- This part carries a rotor at the end of a spraying drone's longest folding arm. Measure from its inner end, which seats in the hinge.
- Hinge: a bonded socket of 35.3 mm bore, 50 mm deep, with an M2.5 peg screw from above at 27 mm.
- Rotor axis at 657 mm. The motor's mount clamps round the part with a 35.1 mm bore, from 617 to 697 mm.
- A lamp's spigot, turned to suit, goes into the open outer end. M3 screws hold it from both sides at 689 mm.
- The speed controller sits on top. A bush of 17.9 mm outside passes down into the part at 511 mm and guides the leads.
- Load: 175 N upward at the rotor.
- Spray, washing, sun.
- 600 pieces a year, and cheap to replace after a crash.

Socket and mount fix the outside at 35 mm; the leads need it hollow. So this is a 35 × 1.5 mm tube of 6061-T6 aluminium, 697 mm long, sawn, drilled and anodised.

The worst place is the hinge's mouth, 50 mm from the inner end: 175 N × 607 mm = 106 N m. Over a section modulus of 1,268 mm³ that is 84 MPa, about a third of the yield.

The lead port is an 18 mm hole through the upper wall at 511 mm. It is large for this tube, but at its inner edge the bending is only 175 × 155 mm = 27 N m, a quarter of that at the hinge.

The other holes are small: 2.9 mm for the peg, through the upper wall and inside the bonded socket, and 3.4 mm through both sides at 689 mm for the lamp's screws. The tube ends flush with the mount, so that the mount grips over its full 80 mm. It weighs about 300 g.

The model, in CadQuery:

```python
"""Side outer tube."""

import cadquery as cq

ARM_KINDS = {"Front": (-55.5, 482, 641), "Side": (13.4, 666, 843), "Rear": (63.5, 583, 779)}
CLEAR = {2.5: 2.9, 3: 3.4, 4: 4.5, 5: 5.5, 6: 6.6}
OUTER_D = 35
TUBE_WALL = 1.5
TUBE_PAST_ROTOR = 40
TUBE_SEAT = 9
TUBE_SCREW_Z = 36
ESC_PORT_X = -146
ESC_PORT_D = 18
LAMP_SCREW_X = 32


def rod(d, start, along, length):
    return cq.Workplane(cq.Plane(origin=start, normal=along)).circle(d / 2).extrude(length)


def tube(d, length, holes):
    """An arm tube along X; holes: diameter, x, the side of the wall."""
    part = cq.Workplane("YZ").circle(d / 2).circle(d / 2 - TUBE_WALL).extrude(length)
    for size, x, side in holes:
        part = part.cut(rod(size, (x, 0, 0), side, d))
    return part


def outer_tube_plan(kind):
    rotor = ARM_KINDS[kind][1] - TUBE_SEAT
    holes = [(CLEAR[2.5], TUBE_SCREW_Z - TUBE_SEAT, (0, 0, 1)), (ESC_PORT_D, rotor + ESC_PORT_X, (0, 0, 1))]
    holes += [(CLEAR[3], rotor + LAMP_SCREW_X, (0, side, 0)) for side in (1, -1)]
    return OUTER_D, rotor + TUBE_PAST_ROTOR, holes


result = tube(*outer_tube_plan("Side"))
```
